A cross tube of 28 mm diameter links the two skids of a drone, and each of its ends needs a fitting that bolts to a tongue on the leg. From the M6 bolt's axis, the tongue is 8 mm thick and reaches 11 mm toward the cross tube, whose end lies 24 mm away. Leg and cross tube meet 12.7 degrees off square, in the tongue's plane. The leg's collar begins 16 mm from the bolt on the far side. Loads are 350 N along the tube in a rough landing and about 160 N across it from a hanging hose. The tube is cut square and not drilled. Two hundred a year.

The joint should turn on its bolt, so that the odd angle sets itself and no bending in the tongue's plane passes through it. That gives a fork: 20 mm wide, with an 8.2 mm slot and two cheeks of 5.9 mm, which load the bolt in double shear. The slot runs 14 mm past the bolt, so the tongue clears its floor when tilted. The cheeks' ends are rounded and stop 11 mm from the bolt, short of the collar.

Behind it is a socket of 28.2 mm bore, 34 mm deep, for the undrilled tube. An M4 screw in a lug under the mouth pinches it. A lengthwise slit and a cross cut behind the lug free a 16 mm band, so the screw squeezes the tube and doesn't fight the solid neck.

It is milled from 6061-T6, and both slits are sawn.

The part in CadQuery (millimetres):

```python
"""Cross fork. The end of a cross tube. Origin: on the bolt through the leg clamp's tongue; x runs along the tube."""

import cadquery as cq

CLEAR = {3: 3.4, 4: 4.5, 5: 5.5, 6: 6.6, 8: 9, 10: 11}  # clearance holes, ISO 273
SPOT = {3: 6.5, 4: 8, 5: 10}  # spot faces under cap screws
LEAD_IN = 0.5
LUG_L = 16
SLIT_W, SLIT_SAW_D, SLIT_IN = 1.5, 63, 3  # width of both slits, saw of the cross cut, and how far the lengthwise slit's saw enters the bore
SLIT_RUN = 6  # the saw's run along the lengthwise slit
KEEL = 0.5
COLLAR_D = 36
LEG_SEAT_D = 28.2
TONGUE_W = 8
FORK_W = 20
FORK_R = 11
FORK_NECK, FORK_SEAT, FORK_L, FORK_SLOT, FORK_HOLE = 18, 24, 58, 14, 6.1
SMALL_LUG_W, SMALL_LUG_DROP, SMALL_BLEND, SMALL_SAW_D = 14, 9, 5.5, 50  # the last is the saw of the lengthwise slit


def block(xs, ys, zs):
    """A box between two values on each axis; a single size is centred."""
    spans = [v if isinstance(v, tuple) else (-v / 2, v / 2) for v in (xs, ys, zs)]
    return cq.Workplane(origin=tuple((a + b) / 2 for a, b in spans)).box(*(b - a for a, b in spans))


fork = (
    block((-FORK_R, FORK_NECK), FORK_W, 2 * FORK_R)
    .edges("|Y and <X")
    .fillet(10)
    .cut(block((-FORK_R, FORK_SLOT), TONGUE_W + 0.2, 2 * FORK_R))
)

# A tube socket along X, with a pinch lug under its mouth and a shallow keel behind the lug.
sleeve = (
    cq.Workplane("YZ", origin=(FORK_NECK, 0, 0))
    .circle(COLLAR_D / 2)
    .extrude(FORK_L - FORK_NECK)
    .union(block((FORK_NECK, FORK_L), SMALL_LUG_W, (-COLLAR_D / 2 - SMALL_LUG_DROP, 0)))
    .edges(cq.selectors.BoxSelector((FORK_NECK, -8, -18), (FORK_L, 8, -16)))
    .fillet(SMALL_BLEND)
    .cut(block((FORK_NECK, FORK_L - LUG_L), COLLAR_D, (-COLLAR_D, -COLLAR_D / 2 - KEEL)))
)

bore = cq.Workplane("YZ", origin=(FORK_SEAT, 0, 0)).circle(LEG_SEAT_D / 2).extrude(FORK_L - FORK_SEAT)

# The chamfer at the mouth of a bore.
body = (
    fork.union(sleeve)
    .cut(bore)
    .faces(">X")
    .edges(cq.selectors.NearestToPointSelector((FORK_L, 0, 0)))
    .chamfer(LEAD_IN)
)

# The sawn slit, the cross cut that frees the band, and the screw hole across the slit.
slit = (
    cq.Workplane("XZ")
    .center(FORK_L - SLIT_RUN / 2, -LEG_SEAT_D / 2 + SLIT_IN - SMALL_SAW_D / 2)
    .slot2D(SLIT_RUN + SMALL_SAW_D, SMALL_SAW_D)
    .extrude(SLIT_W / 2, both=True)
)
relief_z = -COLLAR_D / 2 - SMALL_LUG_DROP - SLIT_SAW_D / 8 - 2
relief = (
    cq.Workplane("YZ", origin=(FORK_L - LUG_L - SLIT_W, 0, relief_z))
    .circle(SLIT_SAW_D / 2)
    .extrude(SLIT_W)
)

# Where the head of a sleeve's pinch screw bears.
screw = 4
head_x, head_y, head_z = FORK_L - LUG_L / 2, SMALL_LUG_W / 2 - 2, -COLLAR_D / 2 - SMALL_LUG_DROP / 2 + 1
head = cq.Workplane("XZ", origin=(head_x, head_y, head_z))
spot_face = head.circle(SPOT[screw] / 2).extrude(-COLLAR_D / 2)
clearance = head.circle(CLEAR[screw] / 2).extrude(head_y)
thread = cq.Workplane("XZ", origin=(head_x, 0, head_z)).circle(screw / 2).extrude(COLLAR_D / 2)

bolt_hole = cq.Workplane("XZ").circle(FORK_HOLE / 2).extrude(FORK_W / 2, both=True)

result = (
    body.cut(slit)
    .cut(relief)
    .cut(spot_face)
    .cut(clearance)
    .cut(thread)
    .cut(bolt_hole)
)
```
